A cross wall is needed 31.5 mm behind the leading edge of a small aircraft's body. It ties two lengthwise ribs together and passes the battery's push in a nose-first landing, about 180 N, into a solid printed block, 120 mm wide, that is bonded to its front. The battery bears on a 6 mm plywood buffer, 146 mm wide, that is bonded to the wall's back and has a slot for the motor's leads. The ribs' inner faces are 180 mm apart; each has a mortise 3.1 mm wide and 12.1 mm high, centred 2 mm above the root chord. The inner faces of the shells are about 41 mm apart in the middle and 34 mm at the ribs. A motor plug of 21 × 8 mm with rounded corners must pass through on an axis 1.4 mm above the chord, but the 25 mm boom tube ahead must not. Everything is bonded. We build 60 aircraft a year.

The battery presses this wall flat against a solid block, so over most of its width it is squeezed and hardly bent. 3 mm birch plywood is enough for that, fits the mortises, and bonds well to ribs and shells. A laser cuts the whole outline in one pass, without tools.

Top and bottom follow the shells, with 0.18 mm left for glue at the front edge. The laser cuts square and the shells slope, so the gap opens to between 0.8 and 1.3 mm at the back; thickened epoxy fills it. A tenon at each end, 12 mm high and 3 mm long, fills the rib's mortise and sets the ribs 180 mm apart.

The round hole is 23 mm. The plug measures about 21.5 mm across its rounded corners and passes; the 25 mm tube can't. At least 7 mm of wood remains above and below the hole.

The part in build123d (millimetres):

```python
"""Nose frame."""

import functools
import math
from bisect import bisect
from build123d import *

PLANFORM = [
    (0, 0, 361, 58, 4.5, 0),
    (95, 9, 352, 53, 4.5, 0),
    (188, 23, 333, 42, 4.3, 0),
    (270, 43, 305, 30, 3.7, 0),
    (350, 67, 268, 21.5, 3, 0.2),
    (440, 97, 251, 16.6, 2.5, 0.6),
    (540, 132, 262, 14.4, 2.2, 1.1),
    (1000, 292, 395, 9.6, 1.5, 3.6),
]
WALL, WING_WALL = 0.9, 1.0
EDGE = 0.6  # half the thickness of the trailing edge
BOND = 0.18  # bond line between a skin and what lies inside it
INSET, WING_INSET = WALL + BOND, WING_WALL + BOND
PLY = 3
WEB = 6  # wood left round a lightening hole
NOSE_FRAME_X = 31.5
BAY_Y = 90  # half the clear width between the bay ribs
LAP_Z = 2  # mid-height of the tenons
DOWNTHRUST = 2.5
BOOM_D = 25
BOOM_WALL = 1


def solve(f, lo, hi):
    """Where f, which rises from lo to hi, passes zero."""
    for _ in range(26):
        lo, hi = (lo, (lo + hi) / 2) if f((lo + hi) / 2) > 0 else ((lo + hi) / 2, hi)
    return (lo + hi) / 2


def steps(a, b, count, power=1):
    return [a + (b - a) * (k / count) ** power for k in range(count + 1)]


@functools.cache
def fair_slopes(column):
    """Slopes of a batten through one column of the planform: level at the centre line, straight along the taper."""
    widths = [b[0] - a[0] for a, b in zip(PLANFORM, PLANFORM[1:])]
    rates = [(b[column] - a[column]) / w for a, b, w in zip(PLANFORM, PLANFORM[1:], widths)]
    slopes = [0, *rates[1:], rates[-1]]
    for k in list(range(1, len(PLANFORM) - 2)) * 20:
        left, right = widths[k - 1], widths[k]
        slopes[k] = (right * (3 * rates[k - 1] - slopes[k - 1]) + left * (3 * rates[k] - slopes[k + 1])) / (2 * (left + right))
    return slopes


@functools.cache
def station(y):
    """Leading edge, trailing edge, thickness, camber and drop at y."""
    k = min(bisect([row[0] for row in PLANFORM], abs(y)), len(PLANFORM) - 1)
    a, b = PLANFORM[k - 1], PLANFORM[k]
    width = b[0] - a[0]
    t = (abs(y) - a[0]) / width
    return [(1 - t) ** 2 * ((1 + 2 * t) * a[c] + t * width * fair_slopes(c)[k - 1])
            + t * t * ((3 - 2 * t) * b[c] + (t - 1) * width * fair_slopes(c)[k]) for c in range(1, 6)]


def contour(s, y, face):
    """x and z on the upper (1) or lower (-1) face, at s squared of the chord: NACA four-digit thickness on a reflexed mean line."""
    nose, tail, thick, camber, drop = station(y)
    c = s * s
    half = 5 * thick * (0.2969 * s - 0.126 * c - 0.3516 * c**2 + 0.2843 * c**3 - 0.1036 * c**4) + EDGE * c
    return nose + (tail - nose) * c, face * half + (1 - c) * (camber * c * (0.85 - c) / 0.1155 - drop)


def skin_point(s, y, face, depth=0):
    """The same, depth under the surface."""
    x, z = contour(s, y, face)
    if not depth:
        return x, z
    (x0, z0), (x1, z1) = contour(s - 1e-4, y, face), contour(s + 1e-4, y, face)
    (xa, za), (xb, zb) = contour(s, y - 0.5, face), contour(s, y + 0.5, face)
    run = face * math.hypot(x1 - x0, z1 - z0)
    out_x, out_z = (z0 - z1) / run, (x1 - x0) / run
    depth *= math.hypot(1, out_x * (xb - xa) + out_z * (zb - za))
    return x - out_x * depth, z - out_z * depth


def skin_z(x, y, face, depth=0):
    return skin_point(solve(lambda s: skin_point(s, y, face, depth)[0] - x, 0, 1), y, face, depth)[1]


def chord_x(share, y):
    return contour(math.sqrt(share), y, 1)[0]


class Web:
    """An upright sheet on a line in plan. Its own x runs along that line, its own y is up."""

    def __init__(self, x, y, heading, inset=WING_INSET):
        self.x, self.y, self.dx, self.dy, self.inset = x, y, math.cos(heading), math.sin(heading), inset

    def place(self, side=1):
        return Plane((self.x, side * self.y, 0), (self.dx, side * self.dy, 0), (side * self.dy, -self.dx, 0)).location

    def edge(self, t, face):
        """How far the square-cut edge may reach toward that skin."""
        return face * min(face * skin_z(self.x + t * self.dx + k * self.dy, self.y + t * self.dy - k * self.dx, face, self.inset) for k in (-PLY / 2, PLY / 2))

    def depth(self, t):
        return self.edge(t, 1) - self.edge(t, -1)

    def tail(self, start):
        return solve(lambda t: 2.5 - self.depth(t), start, start + 400)

    def outline(self, t0, t1, power=1):
        top, bottom = (Edge.make_spline([(t, self.edge(t, face)) for t in steps(t0, t1, 20, power)]) for face in (1, -1))
        return Face(between(bottom, top))

    def full_chord(self, start=None):
        middle = chord_x(0.3, self.y)
        return self.outline(start or solve(lambda t: self.depth(t) - 4, 0, middle), self.tail(middle), 2)

    def window(self, t0, t1, web=WEB, top=99):
        corners = [(t0, self.edge(t0, -1) + web), (t1, self.edge(t1, -1) + web), (t1, min(self.edge(t1, 1) - web, top)), (t0, min(self.edge(t0, 1) - web, top))]
        hole = Face(Wire.make_polygon(corners))
        return hole.fillet_2d(2.5, hole.vertices())


def frame(x, inset=INSET):
    return Web(x, 0, math.pi / 2, inset)


def patch(x0, x1, y0, y1, radius=0):
    """A rectangle between four sides, with round corners."""
    face = Face(Wire.make_polygon([(x0, y0), (x1, y0), (x1, y1), (x0, y1)]))
    return face.fillet_2d(radius, face.vertices()) if radius else face


def holes(points, diameter):
    return [Face(Wire.make_circle(diameter / 2, Plane((x, y, 0)))) for x, y in points]


def between(one, other):
    """Two edges that run the same way, closed at both ends."""
    return Wire([one, Edge.make_line(one @ 1, other @ 1), other, Edge.make_line(other @ 0, one @ 0)])


def boom_hole(x):
    """On the boom's axis and narrower than the boom, so that the motor's plug passes and the boom doesn't."""
    return holes([(0, x * math.tan(math.radians(DOWNTHRUST)))], BOOM_D - 2 * BOOM_WALL)


outline = frame(NOSE_FRAME_X).outline(-BAY_Y, BAY_Y)
cutouts = boom_hole(NOSE_FRAME_X)
tenons = [patch(-BAY_Y - PLY, BAY_Y + PLY, LAP_Z - 6, LAP_Z + 6)]
thickness = PLY

with BuildPart() as part:
    with BuildSketch() as sketch:
        add([outline, *tenons])
        if cutouts:
            add(list(cutouts), mode=Mode.SUBTRACT)
    extrude(sketch.sketch, amount=thickness / 2, both=True)

result = part.part
```
